The lower part of a robot's nose is a bumper that slides straight back 12 mm when touched. Datum: front face of the steel mast behind it, on the middle plane, 138 mm above the floor.

- The mast is 3.04 mm thick and has 9.2 mm guide holes at ±105 mm, and a spring sits round each. The springs are 13.5 mm across, 24 mm long at rest, and push with 14 N.
- Switch plungers stand 21 mm out at ±75 mm, and can go in by 14 mm.
- The travel must end on the mast at ±47 mm.
- The upper nose part begins 18.5 mm up, measured 37 mm ahead of the mast; its lower edge falls by 0.6° toward the rear. A sensor looks out below, so stay above -17 mm.
- The body's opening is about 235 mm to each side.
- Brush cups, 114 mm across, have their axes at ±184 mm, 76 mm behind the mast's face. They reach from below up to about -4 mm.

Worst blow: 1.8 kN on each end stop. It is a visible part; 2,000 a year.

A bowed, visible shell with guides, switch pillars and stops all pointing back is a job for one moulding in PC-ABS, drawn forward, with 3 mm walls. It is 32 mm high, which keeps the sensor's view free and leaves 2.5 mm to the part above, measured 37 mm ahead of the mast. Both edges have 0.6° of draft and close up toward the rear: at the chin's rear corners, 21 mm behind the mast's face, 1.3 mm is left. With an upper edge 1 mm higher it would be only 0.3 mm, no more than the play of the guides, and the two could rub. Two round bosses slide in the mast's holes and take a screw and washer from behind. Four fins on each boss form the spring's seat 24 mm ahead of the mast. The switch pillars end at the plungers' tips, so any travel moves them. Two hollow posts end 12 mm ahead of the mast and take the blow before the switches bottom. They are 15.8 mm across with an 11 mm bore, so 1.8 kN gives about 18 MPa. The lower edge is cut away round each brush cup, with 3 mm to spare, so the chin can go fully back.

The bosses, pillars and posts are 3 to 3.3 mm thick where they meet the 3 mm front wall, against the usual 1.8 mm, and with plain feet would leave sink marks on its visible face. So each has a groove 1 mm deep and 1.5 mm wide in the wall round its foot, and its bore runs on 1 mm into the wall. The largest ball that fits into the plastic at a foot is then 3.4 mm across, and up to 3.6 mm where a fin or rib joins it. Away from fins and ribs it would be 3.9 mm at a plain foot, and is 3.3 mm at one of the usual 1.8 mm.

The groove leaves 2 mm of wall round each post, too little to bring it a blow that lands beside it. Two ribs therefore tie each post to the chin's upper and lower walls. They are 1.8 mm thick at the front wall, and carry the 1.8 kN at about 24 MPa of shear.

The model, in FreeCAD:

```python
"""Chin. x runs to the robot's left, z up from the floor, and the nose points toward -y; the brief's datum lies at (0, -523, 138)."""

import math
import FreeCAD as App
import Part
from FreeCAD import Vector

WALL = 3
SILL_Z = 122
BAND = ((238, -497, 60), (234, -497, 150), (208, -507, 260), (187, -517, 360), (172, -525, 425),      # x, y, z of the rim of the body's opening
        (154, -534, 457), (116, -548, 471), (55, -562, 475), (0, -566, 476))
BAND_RUN = (0, 90, 200, 305, 372, 412, 452, 510, 565, 620, 678, 718, 758, 825, 930, 1040, 1130)     # length along that rim


def prism(w, h, at, low, high, grow=0.0, draft=0.0):
    """A rectangle from low to high over the plane; it is grown by grow on the plane, and narrows upward by draft degrees."""
    slope = math.tan(math.radians(draft))
    outlines = []
    for z in (low, high):
        u = w / 2 + grow - slope * z
        v = h / 2 + grow - slope * z
        outlines.append(Part.makePolygon([Vector(-u, -v, z), Vector(u, -v, z), Vector(u, v, z), Vector(-u, v, z), Vector(-u, -v, z)]))
    solid = Part.makeLoft(outlines, True, True)
    solid.Placement = at
    return solid


def rod(d, at, low, high, top=None):
    """A cylinder, or a cone from d to top, on the plane's normal."""
    if top is None:
        solid = Part.makeCylinder(d / 2, high - low, Vector(0, 0, low))
    else:
        solid = Part.makeCone(d / 2, top / 2, high - low, Vector(0, 0, low))
    solid.Placement = at
    return solid


def along_y(x, z, y=0, way=-1):
    return App.Placement(Vector(x, y, z), App.Rotation(Vector(1, 0, 0), -90 * way))


def offset(at, d):
    """The plane moved by d along its normal."""
    return at * App.Placement(Vector(0, 0, d), App.Rotation())


def pilot_hole(seat, long, pilot):
    return rod(pilot + 0.13 - long * 0.018, seat, -long - 1, 1, pilot + 0.17)


def boss(seat, long, pilot=3.3):
    """A cored boss for a thread-forming screw; it starts at the seat and widens toward its root."""
    return rod(pilot + 4.8 + long * 0.02, seat, -long, 0, pilot + 4.8).cut(pilot_hole(seat, long, pilot))


SHEET = 3.04
PLATE = 4.76
MAST_Y = -523
WEB_X = 45                                   # inner face of two steel webs, PLATE thick, that back the mast where the end stops land


def funnel(inset, angle=12):
    """The nose's outline within the body's opening, drawn along y and made smaller by inset."""
    slant = math.radians(angle)
    ends = []
    for y in (-600, -460):
        half = []
        for k, (x, y0, z) in enumerate(BAND):
            a = BAND[max(k - 1, 0)]
            b = BAND[k + 1] if k + 1 < len(BAND) else (-BAND[k - 1][0], *BAND[k - 1][1:])
            out = Vector(b[2] - a[2], 0, a[0] - b[0]).normalize() if k else Vector(1, 0, 0)
            half.append(Vector(x, y, z) + out * ((y - y0) * math.tan(slant) - inset / math.cos(slant)))
        points = half + [Vector(-p.x, p.y, p.z) for p in half[-2::-1]]
        curve = Part.BSplineCurve()
        curve.interpolate(Points=points, Parameters=[float(run) for run in BAND_RUN])
        ends.append(Part.Wire([curve.toShape(), Part.LineSegment(points[-1], points[0]).toShape()]))
    return Part.makeLoft(ends, True, True)


CHIN_Z = 156
CHIN = ((SILL_Z - 10, -588, 420), (144, -588, 420), (CHIN_Z + 4, -578, 420))
NOSE_BACK = (-555, 400)                      # the arc that trims the chin behind: y of its foremost point, and its radius
BUMP = 12
SPRING_L = 24
SWITCH_X = 75
SWITCH_NECK = 7
SWITCH_TRAVEL = 14
CHIN_PRESS = ((138, 138),)
CHIN_SEATS = [along_y(x, 138, MAST_Y + SHEET, 1) for x in (-105, 105)]
SINK = 1                                     # how deep the groove round each foot, and each bore, go into the wall
CHIN_FEET = ((105, 9.6), (SWITCH_X, 9.3), (WEB_X + PLATE / 2, 16.8))      # place and diameter, at the wall, of bosses, pillars and posts


def bumper_bosses(seats, heights):
    """The bosses that slide through the mast, each with four fins for its spring, the pillars that press the switches, and the posts that end the travel, each with two ribs to the walls over and under it."""
    shapes = []
    for seat in seats:
        fins = [prism(w, h, offset(seat, -SHEET - SPRING_L), -36, 0, 0, 0.6).cut(rod(7, seat, -60, 0)) for w, h in ((15, 1.6), (1.6, 15))]
        shapes.append(boss(seat, 54, 3.8).fuse(fins))
    for s in (1, -1):
        for z, _ in heights:
            shapes.append(boss(along_y(SWITCH_X * s, z, MAST_Y - SWITCH_NECK - SWITCH_TRAVEL, 1), 44, 3.8))
    for s in (1, -1):
        for _, z in heights:
            post = along_y((WEB_X + PLATE / 2) * s, z, MAST_Y - BUMP, 1)
            ribs = prism(1.2, 40, offset(post, -20), -43, 0, 0, 0.6).cut(rod(13, post, -60, 0))
            shapes.append(boss(post, 54, 11).fuse(ribs))
    return shapes


def bowed(rows, inset):
    """A body whose front is bowed in plan."""
    plans = []
    for z, y, r in rows:
        back = y + r - math.sqrt((r - inset) ** 2 - 270 ** 2)
        arc = Part.Arc(Vector(-270, back, z), Vector(0, y + inset, z), Vector(270, back, z)).toShape()
        sides = Part.makePolygon([Vector(270, back, z), Vector(270, -400, z), Vector(-270, -400, z), Vector(-270, back, z)])
        plans.append(Part.Wire([arc, *sides.Edges]))
    return Part.makeLoft(plans, True, True)


def nose_back():
    return Part.makeCylinder(NOSE_BACK[1], 600, Vector(0, sum(NOSE_BACK), 0))


def chin_body(inset=0.0):
    slab = prism(600, CHIN_Z - SILL_Z - 2, along_y(0, (CHIN_Z + SILL_Z - 2) / 2, -560), -100, 40, -inset, 0.6)
    return bowed(CHIN, inset).common(funnel(1.2 + inset)).common(slab)


def chin_trim():
    """What lies behind the chin, and the room for the brush cups."""
    return [nose_back(), Part.makeBox(600, 60, 100, Vector(-300, -502, CHIN_Z - 50)),
            *(Part.makeCylinder(CUP_D / 2 + 3, 10, Vector(x, -459, SILL_Z - 5)) for x in (-184, 184))]


def foot_pockets():
    """Round pockets in the front wall, against sink: each foot fills the middle of one, and leaves a groove round itself and the end of its bore."""
    floor = chin_body(WALL - SINK)
    return [rod(d + 2.3, along_y(x * s, 138, -560, 1), -40, 0, d + 3.7).common(floor) for x, d in CHIN_FEET for s in (1, -1)]


CUP_D = 114

chin = chin_body()
chin = chin.cut(chin_body(WALL))
chin = chin.cut(chin_trim())
chin = chin.cut(foot_pockets())              # before the feet, so that fins and ribs run on to the bottom of the grooves
roots = chin_body(WALL / 2)
chin = chin.fuse([each.common(roots) for each in bumper_bosses(CHIN_SEATS, CHIN_PRESS)])

result = chin
Part.show(result)
```
